On each side of an underwater vehicle's open cage, two upright tubes of 22 mm diameter stand 600 mm apart between centres. This part joins them, level, and ties the side of the cage together. Crew also lift the vehicle by it: allow two hands 300 mm apart, placed evenly about the middle, with 270 N each. It goes down to 500 m in sea water and is stored wet, and the uprights are of 316 stainless steel, ready for welding. The yearly need is 40.

The rail has to weld to 316 uprights and survive salt water, so it is the same steel: tube of 22 × 1.5 mm, which is also easy to grip. It is sawn to 589 mm and both ends are notched to the uprights' 22 mm. The notch's thin tips are cut off 5.5 mm short of the upright's axis.

A closed tube would trap water and feel the full pressure at depth. A 4 mm hole runs straight down through both walls at the middle, so water leaves below while air enters above.

That hole sits where bending is greatest. With free ends, the two hands give 270 N × 139 mm = 37.5 N m. The drilled section has a modulus of about 349 mm³, which makes 107 MPa, about half the steel's yield of 205 MPa.

The model, in build123d:

```python
"""Side rail."""

from build123d import *

SIDES = (1, -1)
TUBE, TUBE_WALL, DRAIN = 22, 1.5, 4
COPE_END = 5.5  # a coped end stops this far short of the other tube's axis
UPRIGHT_Y = 300


def pair(pitch):
    return [(side * pitch / 2, 0) for side in SIDES]


with BuildPart() as tube:
    with BuildSketch(Plane.YZ):
        Circle(TUBE / 2)
        Circle(TUBE / 2 - TUBE_WALL, mode=Mode.SUBTRACT)
    extrude(amount=UPRIGHT_Y - COPE_END, both=True)
    with Locations(*pair(2 * UPRIGHT_Y)):
        Cylinder(TUBE / 2, 2 * TUBE, mode=Mode.SUBTRACT)
    Cylinder(DRAIN / 2, 2 * TUBE, mode=Mode.SUBTRACT)

result = tube.part
```
